Design the cover that protects a servo motor's encoder from oil mist and washing jets; we need 3,000 a year. It closes on a flat bracket face with a 2 mm gasket squeezed to 1.5 mm, using four M4 screws on a 130 mm circle, 60° anticlockwise from horizontal, seen from the motor's shaft end, and every 90°, and is centred there by four lugs that reach 57.7 mm from the axis and stand 4 mm high. Behind that face the encoder fills 110 mm diameter to a depth of 40 mm, with a loop of wires round it, and the cover may reach 74 mm; M8 screw heads on a 180 mm circle at the same angles must stay free, and a receptacle with a 38 mm square flange, M3 holes on a 29.4 mm square and a 27 mm barrel points up, 27 mm behind the face, its solder cups hanging 11 mm below its flange.

The encoder needs a closed, stiff box with two sealing faces. An A380 die casting gives the box, its screw bosses and wells in one shot, and only the mouth and the receptacle's seat are milled.

The cover is 44.5 mm deep with a 3 mm rear wall, which clears the encoder and stays far inside the room. Collars 1.5 mm high round the four screws meet the bracket metal to metal, so tightening cannot crush the gasket. The screws sit in deep wells on feet 3 mm thick, so short M4 screws do. The bosses start 58 mm from the axis and locate on the lugs.

The receptacle's seat is 67 mm above the axis, which keeps its solder cups at 56 mm, just outside the encoder. The roof there is 7 mm thick, so the M3 holes, drilled 5.8 mm deep, stay blind. A recess 1.5 mm deep takes a ring gasket.

The model, in build123d:

```python
"""Encoder cover.

Z is the motor's axis and points to the motor; Y is up. z = 0 is the cover's milled mouth, 1.5 mm behind the bracket's face.
FRAME_FRONT, FRAME_REAR, COVER_FRONT, COVER_REAR and SIGNAL_AT are stations along the axis from the motor's front flange face.
"""

import functools
import math
from build123d import *

STOCK = 0.6  # left on machined faces of die castings
DRAFT = 1.5
CORE_DRAFT = 3
LEAD = 0.5  # lead-in chamfer
PITCH = {2.5: 0.45, 3: 0.5, 4: 0.7, 6: 1, 8: 1.25}
CLEAR = {3: 3.4, 4: 4.5, 6: 6.6, 8: 9}
GASKET_T, GASKET_GAP = 2, 1.5  # free, and squeezed until metal meets metal
GASKET_W = 2.5
GASKET_ROOM = 1
FLANGE = 180
BOLT_ANGLE = 60
FRAME_FRONT, FRAME_L = -20.5, 174
FRAME_REAR = FRAME_FRONT - FRAME_L
NOTCH_BLEND = 5
REAR_T = 11.5
COVER_FRONT, COVER_REAR = FRAME_REAR - REAR_T - GASKET_GAP, -252
COVER_L = COVER_FRONT - COVER_REAR
COVER_W, COVER_LAND, COVER_DRAFT = 132, 84, 1
COVER_WALL, COVER_ROOF = 3, 7
COVER_PCD, COVER_BOSS_D, COVER_WELL_D, COVER_FOOT = 130, 14, 8.5, 3
COVER_STOP_D = 8
SIGNAL_AT = -233
SIGNAL_SHELL = (38, 29.4, 31.8, 27)
SEAT_W, SEAT_Z = 40, 67  # the encoder receptacle's seat on the cover
SEAT_TAP, SEAT_DRILL = 5, 5.8


def polar(radius, angle, z=0):
    return Vector(radius * math.cos(math.radians(angle)), radius * math.sin(math.radians(angle)), z)


def circle_of(diameter, count, first=0):
    """Evenly spaced (x, y) on a pitch circle."""
    return [tuple(polar(diameter / 2, first + k * 360 / count))[:2] for k in range(count)]


def square_of(pitch):
    return [(x * pitch / 2, y * pitch / 2) for x, y in ((1, 1), (-1, 1), (-1, -1), (1, -1))]


STANDING = (Align.CENTER, Align.CENTER, Align.MIN)
COVER_SCREWS = circle_of(COVER_PCD, 4, BOLT_ANGLE)


def lean(depth, angle=DRAFT):
    """How far a drafted wall moves over its depth."""
    return abs(depth) * math.tan(math.radians(angle))


def half_section(*points):
    """A profile to revolve about Z. A third number rounds that corner."""
    with BuildSketch() as section:
        Polygon(*[p[:2] for p in points], align=None)
        for r, z, radius in (p for p in points if len(p) == 3):
            fillet(section.vertices().sort_by_distance((r, z))[0], radius)
    return Plane.XZ * section.sketch


def drafted(sketch, start, end, angle=DRAFT, nose=0):
    """A sketch extruded from z = start to z = end, narrowing on the way; nose rounds its end."""
    prisms = []
    for face in sketch.faces():
        with BuildPart() as prism:
            extrude(face, amount=abs(end - start), dir=(0, 0, 1))
            draft([side for side in prism.faces() if abs(side.normal_at().Z) < 0.5], Plane.XY, angle)
            if nose:
                fillet(prism.edges().group_by(Axis.Z)[-1], nose)
            if end < start:
                mirror(about=Plane.XY, mode=Mode.REPLACE)
        prisms.append(Pos(0, 0, start) * prism.solid())
    return Part(prisms)


def notched_square(width, top, side, barrel, corner):
    """The cover's outline: a barrel with four lands, and notches between them."""
    with BuildSketch() as outline:
        Rectangle(top, width)
        Rectangle(width, side)
        Circle(barrel / 2)
        fillet([v for v in outline.vertices() if abs(math.hypot(v.X, v.Y) - barrel / 2) < 0.01], NOTCH_BLEND)
        if corner:
            fillet([v for v in outline.vertices() if max(abs(v.X), abs(v.Y)) > width / 2 - 0.01], corner)
    return outline.sketch


def sharp_corners(sketch):
    ends = [(edge @ t, edge % t) for edge in sketch.edges() for t in (0, 1)]
    ways = {v: [way for at, way in ends if (at - Vector(v)).length < 0.001] for v in sketch.vertices()}
    return [v for v, (a, b) in ways.items() if a.cross(b).length > 0.05]


def tapped_hole(d, thread, drill):
    """A blind tapped hole that goes down from z = 0."""
    core = (d - PITCH[d]) / 2
    with BuildPart() as hole:
        revolve(half_section((0, 0), (d / 2, 0), (d / 2, -thread), (core, -thread), (core, -drill), (0, -drill - lean(core, 20))), Axis.Z)
    return hole.part


def gasket_stops(places, d, way):
    """Cast collars round the screws, which pass through a gasket: they set its squeeze, and carry the earth across it"""
    with BuildSketch() as stops:
        with Locations(*places):
            Circle((d + STOCK) / 2)
    return drafted(stops.sketch, way * STOCK, way * (STOCK + GASKET_GAP), CORE_DRAFT)


def gasket_face_waste(places, d, way):
    """What the mill takes off a gasket's face at z = 0, and off its collars."""
    with BuildPart() as waste:
        with BuildSketch():
            Rectangle(FLANGE, FLANGE)
        extrude(amount=2 * way * GASKET_T)
        with BuildSketch():
            with Locations(*places):
                Circle(d / 2)
        extrude(amount=way * GASKET_GAP, mode=Mode.SUBTRACT)
    return waste.part


def shell_seat(shell):
    """Radii of a receptacle's hole, of its ring gasket, and of the recess that this lies in"""
    hole = shell[3] / 2 + LEAD
    return hole, hole + GASKET_W, hole + GASKET_W + GASKET_ROOM


COVER_TOP = Plane((0, SEAT_Z, SIGNAL_AT - COVER_FRONT), x_dir=(0, 0, 1), z_dir=(0, 1, 0))


def cover_outline():
    return notched_square(COVER_W, COVER_LAND, COVER_LAND, COVER_W - 0.5, 2.5)


def cover_room():
    """The cover's mouth, between its screw bosses and under its thicker roof"""
    reach, land = COVER_W / 2 - COVER_WALL, COVER_LAND / 2 - COVER_WALL
    boss_x, boss_y = (v - COVER_BOSS_D / 2 for v in COVER_SCREWS[0])
    with BuildSketch() as room:
        Circle(reach - 0.5)
        with PolarLocations(0, 4):
            with Locations((-land, 0)):
                Rectangle(land + boss_x, reach, align=Align.MIN)
            with Locations((boss_x, boss_y)):
                RectangleRounded(2 * COVER_BOSS_D, 2 * COVER_BOSS_D, COVER_BOSS_D / 2, align=Align.MIN, mode=Mode.SUBTRACT)
        with Locations((0, SEAT_Z)):
            Rectangle(COVER_W, 2 * COVER_ROOF, mode=Mode.SUBTRACT)
        fillet(sharp_corners(room), 2.5)
    return room.sketch


def cover_hollow():
    return drafted(cover_room(), STOCK, COVER_WALL - COVER_L, nose=1)


@functools.cache
def encoder_cover_casting():
    with BuildPart() as casting:
        add(drafted(cover_outline(), STOCK, -COVER_L, COVER_DRAFT))
        fillet(casting.edges().group_by(Axis.Z)[0], 1)
        with BuildSketch(mode=Mode.PRIVATE) as seat:
            with Locations((0, SEAT_Z + lean(COVER_L, COVER_DRAFT) + STOCK / 2)):
                Rectangle(SEAT_W + lean(COVER_L, COVER_DRAFT), COVER_ROOF, align=(Align.CENTER, Align.MAX))
        add(drafted(seat.sketch, STOCK, -COVER_L, COVER_DRAFT))
        add(cover_hollow(), mode=Mode.SUBTRACT)
        add(gasket_stops(COVER_SCREWS, COVER_STOP_D, 1))
        # Wells for the screws
        with Locations(*[(x, y, -COVER_L) for x, y in COVER_SCREWS]):
            Cone(COVER_WELL_D / 2 + lean(COVER_L - COVER_FOOT), COVER_WELL_D / 2, COVER_L - COVER_FOOT,
                 align=STANDING, mode=Mode.SUBTRACT)
    return casting.part


hole, _, recess = shell_seat(SIGNAL_SHELL)
screw_hole = tapped_hole(3, SEAT_TAP, SEAT_DRILL)
with BuildPart() as cover:
    add(encoder_cover_casting())
    add(gasket_face_waste(COVER_SCREWS, COVER_STOP_D, 1), mode=Mode.SUBTRACT)
    split(bisect_by=COVER_TOP, keep=Keep.BOTTOM)
    with Locations(*COVER_SCREWS):
        Hole(CLEAR[4] / 2)
    with Locations(COVER_TOP):
        CounterBoreHole(hole, recess, GASKET_GAP, COVER_ROOF + 2)
        with Locations(*square_of(SIGNAL_SHELL[1])):
            add(screw_hole, mode=Mode.SUBTRACT)

result = cover.part
```
